This is the body of a 450 g quadcopter; everything else hangs on it. Datum: centre of the top face, z up, nose toward -x.

- Motors at x, y = ±85, on z = 0. Four M3 x 8 screws from below, on a 16 mm circle and in line with x and y, enter each by 3 mm. Thrust 11 N up.
- Three 1.6 mm leads run from each motor to the middle, covered.
- Circuit boards above: four M3 screws on a 30.5 mm square. Their flat harness, 8 mm wide, loops down through the nose at x = -30 to -24.
- Battery cage below: top at z = -12.5, ears 1.5 mm thick.
- Four legs under the ears, one M3 screw each at x, y = ±25. A peg on each leg, 2.4 mm across and 2 mm high, enters the frame at x = ±28.6, y = ±34. Feet at y = ±71 push up with 25 N.
- Battery, 31 mm wide: front at x = -33.5, top at z = -15 to -17. It must stop there against 78 N forward.
- Foam pad, 38 x 20 x 8 mm: glued under the frame with its middle at x = 4 and its top at z = -10.5. It presses on the battery through the cage's roof.
- Power socket, 15.6 x 8.2 mm: back at x = 21, z = 2.2, sloping 36° down rearward.
- Nearby parts reach 92 °C.
- 300 a year.

Heat decides the material: ASA keeps its shape to 95 °C. The frame is printed solid with its top face down, so the layers run along the arms and the keels need no support.

An arm 13.5 mm wide and 12.5 mm deep sees 11 N x 75 mm / 154 mm³ = 5.4 MPa at full thrust. A 4.6 mm way inside it takes the three leads, with bends of 12 mm radius for pulling them through. Motor pads are 5 mm thick, which leaves 3 mm of each screw for the motor.

Under each arm a toe backs the leg as far out as y = 38. Without it the leg would pivot close to its screw, whose pull would be far above the present 2.5 times the foot's load. The bosses, 7 mm across, pass through the cage's ears and locate the cage.

A wedge under the nose laps the battery by 3 to 5 mm, depending on its height. Two ribs with knees carry its 78 N past the nose window. The socket lies in a keyed bed, which takes it one way round only.

CAD program (build123d, mm):

```python
"""Frame."""

import math
from build123d import *

MOTOR_AT = 85  # each rotor axis from the centre, along x and along y
ARM_R = MOTOR_AT * math.sqrt(2)
DECK_Z = 56  # top of the frame above the floor
STACK = 30.5  # standard square of a flight stack's M3 screws
LEG_AT = 25  # each leg screw from the centre, along x and along y
M3_CLEAR = 3.4
ARM_TOP, ARM_W, ARM_BEVEL, ARM_H = 9.5, 13.5, 6.5, 12.5  # six-sided: flat top, widest line and its depth, keel
KEEL_W = 1.2  # the keel's ridge is two beads wide
PAD_W, PAD_T, PAD_TIP_R, PAD_LOBE_R = 21.6, 5, 3.5, 8
MOTOR_PCD = 16  # standard cross of a 22 or 23 size motor's four M3 holes
HEAD_BORE = 6.2
RELIEF_D, RELIEF_H = 7, 1  # under the shaft's end screw
FOOT_W, FOOT_END = 9, 30.5  # the keel is flat where the cage bears on it
BOSS_D, BOSS_EDGE = 7, 0.5  # round each leg's insert; it passes through the cage's ear and locates it
TOE_FROM, TOE_TO, TOE_INNER, TOE_OUTER = 31, 38, 23.5, 31.8  # outboard of the ear the leg bears on a toe under the arm
PEG_AT, PEG_D, PEG_H, PEG_PLAY = (28.6, 34), 2.4, 2, 0.2  # the leg's peg in that toe clocks it
DECK_T, DECK_W = 3, 38
NOSE_X, NOSE_W, NOSE_ROOT_X, NOSE_ROOT_W, NOSE_R = -45, 22, -25, 45, 6
NOSE_PIP_D = 4
WINDOW_X, WINDOW_L, WINDOW_W, WINDOW_R = -25.5, 14, 18.5, 2
AERIAL_AT, AERIAL_D = (-37.7, 12), 3.2
PIN_D, PINS = 1.2, [(-43.4, 0), (-39.7, 8.2), (-39.7, -8.2), (-26, 18.3), (-26, -18.3)]
STOP_T, STOP_TIP, STOP_TAPER, STOP_LAP = 5, 1.25, 7, 4  # the pack's stop under the nose, and how far it laps the pack
RIB_Y, RIB_W, RIB_H, RIB_END = 10, 3.5, 6, 2.5  # a rib on each side of the window ties the stop to the arms
RIB_KNEE = 5  # each rib braces the stop with a knee, which ends level with the bay's roof
TAIL_TOP, TAIL_X, TAIL_FOOT = 25, 28.2, 24  # the bevelled bar between the rear arms
INSERT_D = 4
STACK_HOLE, LEG_HOLE = 5.25, 6.6  # depths of the inserts' holes
WAY_D, WAY_Z, WAY_R = 4.6, -4, 12  # a smooth round way for three phase leads, over the leg's insert, and its two bends
ENTRY_AT, ENTRY_SLOPE = 105, 45  # the leads enter the arm's top under the bell
EXIT_AT, EXIT_TURN, EXIT_DIP, EXIT_L = 31, 40, 25, 17  # and leave its flank under the deck, short of the stack's insert
MOUTH_AT, MOUTH_D, LIP_AT = (25.5, 4, -6), 6.6, 106.5  # round mouths take the sharp lips off both openings
PACK_L = 71
PACK_H = 22
PACK_X = 2
CAGE_T = 1.5
FOAM_L = 38
FOAM_W = 20
FOAM_X = 4
FOAM_GAP, FOAM_SUNK = 2, 2  # room over the pack, and the pad's seat above the keel: packs 21 to 23 high squeeze it by 19 to 44 %
BAY_H = PACK_H + FOAM_GAP
CAGE_H = BAY_H + 2 * CAGE_T
CAGE_TOP = DECK_Z - ARM_H
CAGE_Z = CAGE_TOP - CAGE_H / 2
PACK_Z = CAGE_Z - FOAM_GAP / 2
CAGE_PLAY = 0.15
LEG_PLAY = 0.3
LEG_TOP = CAGE_TOP - CAGE_T
BASE_T = 3.2
LEAD_IN = 0.3
XT_W = 15.6
XT_H = 8.2
XT_L = 16
XT_CORNER = 2.6
XT_X, XT_Z, XT_SLOPE = 21, 58.2, 36  # the socket's back, and its slope down to the rear; the plug passes over the pack
XT_PLAY = 0.1  # epoxy holds the socket in its keyed bed, so that the frame takes the plugging
UP = (Align.CENTER, Align.CENTER, Align.MIN)
DOWN = (Align.CENTER, Align.CENTER, Align.MAX)
AHEAD = (Align.MIN, Align.CENTER, Align.CENTER)


def both_sides(half):
    """A closed outline from the half that lies on the positive side of its first coordinate."""
    return half + [(-u, v) for u, v in reversed(half) if u]


def arm():
    """One arm along x, with the pointed motor pad at its end."""
    ridge = (KEEL_W / 2, -ARM_H)
    keel_w = (KEEL_W + (ARM_W - KEEL_W) * (ARM_H - PAD_T) / (ARM_H - ARM_BEVEL)) / 2
    with BuildPart() as part:
        with BuildSketch() as pad:
            with Locations((ARM_R, 0)):
                Rectangle(PAD_W, PAD_W, rotation=45)
            fillet(pad.vertices().group_by(Axis.X)[1], PAD_LOBE_R)
            fillet(pad.vertices().sort_by(Axis.X)[-1], PAD_TIP_R)
        extrude(amount=-ARM_H)
        with BuildSketch(Plane.YZ):
            Polygon(*both_sides([ridge, (keel_w, -PAD_T), (PAD_W, -PAD_T), (PAD_W, 0)]), align=None)
        extrude(amount=ARM_R + PAD_W, mode=Mode.INTERSECT)
        with BuildSketch(Plane.YZ):
            Polygon(*both_sides([ridge, (ARM_W / 2, -ARM_BEVEL), (ARM_TOP / 2, 0)]), align=None)
        extrude(amount=ARM_R)
        with Locations((ARM_R, 0, 0)):
            Cylinder(RELIEF_D / 2, RELIEF_H, align=DOWN, mode=Mode.SUBTRACT)
            with PolarLocations(MOTOR_PCD / 2, 4, 45):
                Cylinder(M3_CLEAR / 2, ARM_H, align=DOWN, mode=Mode.SUBTRACT)
        with BuildSketch(Plane.XY.offset(-PAD_T)):  # the screws' heads lie in pockets that are open to the side
            with Locations((ARM_R, 0)), PolarLocations(MOTOR_PCD / 2, 4, 45):
                SlotCenterPoint((HEAD_BORE / 4, 0), (0, 0), HEAD_BORE)
        extrude(amount=-ARM_H, mode=Mode.SUBTRACT)
    return part.part


def keel_foot():
    """The flat underside of the crossing, which carries the cage."""
    with BuildPart() as part:
        for angle in (45, -45):
            with BuildSketch(Plane.YZ.rotated((0, 0, angle))):
                Polygon(*both_sides([(FOOT_W / 2, -ARM_H), (ARM_W / 2, -ARM_BEVEL)]), align=None)
            extrude(amount=2 * FOOT_END, both=True)
        Box(2 * FOOT_END, 2 * FOOT_END, ARM_H, align=DOWN, mode=Mode.INTERSECT)
    return part.part


def toe_outline(outer):
    """Where the rear right arm and its leg lie over each other, outboard of the cage's ear."""
    flank = ARM_W / math.sqrt(2) - LEG_PLAY
    return [(TOE_INNER, TOE_FROM), (outer, TOE_FROM), (outer, TOE_TO), (TOE_TO - flank, TOE_TO), (TOE_INNER, TOE_INNER + flank)]


def leg_seat():
    """Under the rear right arm: the boss that holds the leg's insert, and the toe that takes its leverage."""
    with BuildPart() as part:
        with Locations((LEG_AT, LEG_AT, LEG_TOP - DECK_Z)):
            Cylinder(BOSS_D / 2, CAGE_T, align=UP)
        chamfer(part.edges().group_by(Axis.Z)[0], BOSS_EDGE)
        with BuildSketch(Plane.XY.offset(-ARM_BEVEL)):
            Polygon(*toe_outline(TOE_OUTER), align=None)
        extrude(amount=LEG_TOP - DECK_Z + ARM_BEVEL)
    return part.part


def lead_path():
    """The middle of the leads' way in an arm along x: in at the top, straight along the arm, out at its flank."""
    entry, leave = Vector(ENTRY_AT, 0, WAY_Z), Vector(EXIT_AT, 0, WAY_Z)
    rising = Vector(1, 0, 0).rotate(Axis.Y, -ENTRY_SLOPE)
    outward = Vector(-1, 0, 0).rotate(Axis.Z, -EXIT_TURN).rotate(Axis.X, -EXIT_DIP)
    with BuildLine() as path:
        FilletPolyline(entry + rising * (BASE_T - WAY_Z) / rising.Z, entry, leave, leave + outward * EXIT_L, radius=WAY_R)
    return path.wire()


def lead_way():
    path = lead_path()
    with BuildPart() as part:
        with BuildSketch(Plane(path @ 0, z_dir=path % 0)):
            Circle(WAY_D / 2)
        sweep(path=path)
        with Locations(Plane(MOUTH_AT, z_dir=(0, 1, 0))):
            Cylinder(MOUTH_D / 2, ARM_W / 2 - MOUTH_AT[1] + LEAD_IN, align=UP)
        with Locations((LIP_AT, 0)):
            Cylinder(WAY_D / 2, WAY_D / 2, align=DOWN)
    return part.part


def pack_stop():
    """A wedge that hangs under the nose, in front of the pack's top edge, and the two ribs that carry it."""
    x, tip = PACK_X - PACK_L / 2, PACK_Z + PACK_H / 2 - STOP_LAP - DECK_Z
    front, back, low = x - RIB_END, x + WINDOW_L + RIB_END, -DECK_T - RIB_H
    with BuildPart() as part:
        with BuildSketch(Plane.XZ):
            Polygon((x, -DECK_T), (x - STOP_T, -DECK_T), (x - STOP_T, tip + STOP_TAPER), (x - STOP_TIP, tip), (x, tip), align=None)
        extrude(amount=WINDOW_W / 2, both=True)
        with BuildSketch(Plane.XZ):
            Polygon((back, -DECK_T), (front, -DECK_T), (front, low - RIB_KNEE), (x, low - RIB_KNEE), (x + RIB_KNEE, low), (back, low), align=None)
        extrude(amount=RIB_Y + RIB_W, both=True)
        with BuildSketch(Plane.XY.offset(-DECK_T)):
            with Locations((x, 0)):
                Rectangle(2 * WINDOW_L, 2 * RIB_Y, align=AHEAD[:2])
        extrude(amount=-RIB_H - RIB_KNEE, mode=Mode.SUBTRACT)
    return part.part


def socket_bed():
    """The room for the XT60 socket, open above: a floor, a shoulder at its back, and a key that takes it one way round only."""
    w, h = XT_W / 2 + XT_PLAY, XT_H / 2
    with BuildPart() as part:
        with BuildSketch(Plane.YZ):
            Polygon((w, -h), (w, XT_L), (-w, XT_L), (-w, XT_CORNER - h), (XT_CORNER - w, -h), align=None)
        extrude(amount=2 * XT_L)
    return part.part


def at_four_corners(shape):
    """A shape of the rear right corner, and its images at the other three."""
    return [shape, shape.mirror(Plane.XZ), shape.mirror(Plane.YZ), shape.rotate(Axis.Z, 180)]


SOCKET_PLACE = Pos(XT_X, 0, XT_Z) * Rot(0, XT_SLOPE, 0)

ways, seats = at_four_corners(lead_way().rotate(Axis.Z, 45)), at_four_corners(leg_seat())
one_arm, foot, stop, bed = arm(), keel_foot(), pack_stop(), socket_bed()
with BuildPart() as frame:
    with PolarLocations(0, 4, 45):
        add(one_arm)
    add([foot, *seats])
    with BuildSketch() as deck:
        half = [(NOSE_W / 2, NOSE_X), (NOSE_ROOT_W / 2, NOSE_ROOT_X), (DECK_W / 2, -DECK_W / 2), (DECK_W / 2, DECK_W / 2)]
        Polygon(*[(x, y) for y, x in reversed(both_sides(half))], align=None)
        fillet(deck.vertices().group_by(Axis.X)[0], NOSE_R)
        with Locations(PINS[0]):
            Circle(NOSE_PIP_D / 2)
        with Locations((WINDOW_X, 0)):
            RectangleRounded(WINDOW_L, WINDOW_W, WINDOW_R, mode=Mode.SUBTRACT)
    extrude(amount=-DECK_T)
    with BuildPart():  # tail bar
        with BuildSketch(Plane.XZ):
            Polygon((0, 0), (0, -ARM_H), (TAIL_FOOT, -ARM_H), (TAIL_X, -ARM_BEVEL), (TAIL_TOP, 0), align=None)
        extrude(amount=TAIL_X, both=True)
        with BuildSketch():
            Polygon((0, 0), (TAIL_X, -TAIL_X), (TAIL_X, TAIL_X), align=None)
        extrude(amount=-ARM_H, mode=Mode.INTERSECT)
    add(stop)
    with Locations((FOAM_X, 0)):  # a solid hub, whose underside is the battery pad's seat
        Box(FOAM_L, FOAM_W, ARM_H - FOAM_SUNK, align=DOWN)
    with BuildSketch(Plane.XY.offset(-ARM_H)):  # the keels end square beside it
        Rectangle(FOAM_L + 2 * (FOAM_X + CAGE_PLAY), FOAM_W + 2 * CAGE_PLAY)
        Rectangle(ARM_W, DECK_W)
    extrude(amount=FOAM_SUNK, mode=Mode.SUBTRACT)
    with Locations(Pos(0, 0, -DECK_Z) * SOCKET_PLACE):
        add(bed, mode=Mode.SUBTRACT)
    add(ways, mode=Mode.SUBTRACT)
    with Locations(AERIAL_AT):
        Cylinder(AERIAL_D / 2, DECK_T, align=DOWN, mode=Mode.SUBTRACT)
    with Locations(*PINS):
        Cylinder(PIN_D / 2, DECK_T, align=DOWN, mode=Mode.SUBTRACT)
    with GridLocations(STACK, STACK, 2, 2):
        Cylinder(INSERT_D / 2, STACK_HOLE, align=DOWN, mode=Mode.SUBTRACT)
    with Locations((0, 0, LEG_TOP - DECK_Z)):
        with GridLocations(2 * LEG_AT, 2 * LEG_AT, 2, 2):
            Cylinder(INSERT_D / 2, LEG_HOLE, align=UP, mode=Mode.SUBTRACT)
        with GridLocations(2 * PEG_AT[0], 2 * PEG_AT[1], 2, 2):
            Cylinder((PEG_D + PEG_PLAY) / 2, PEG_H + 0.5, align=UP, mode=Mode.SUBTRACT)

result = frame.part
```
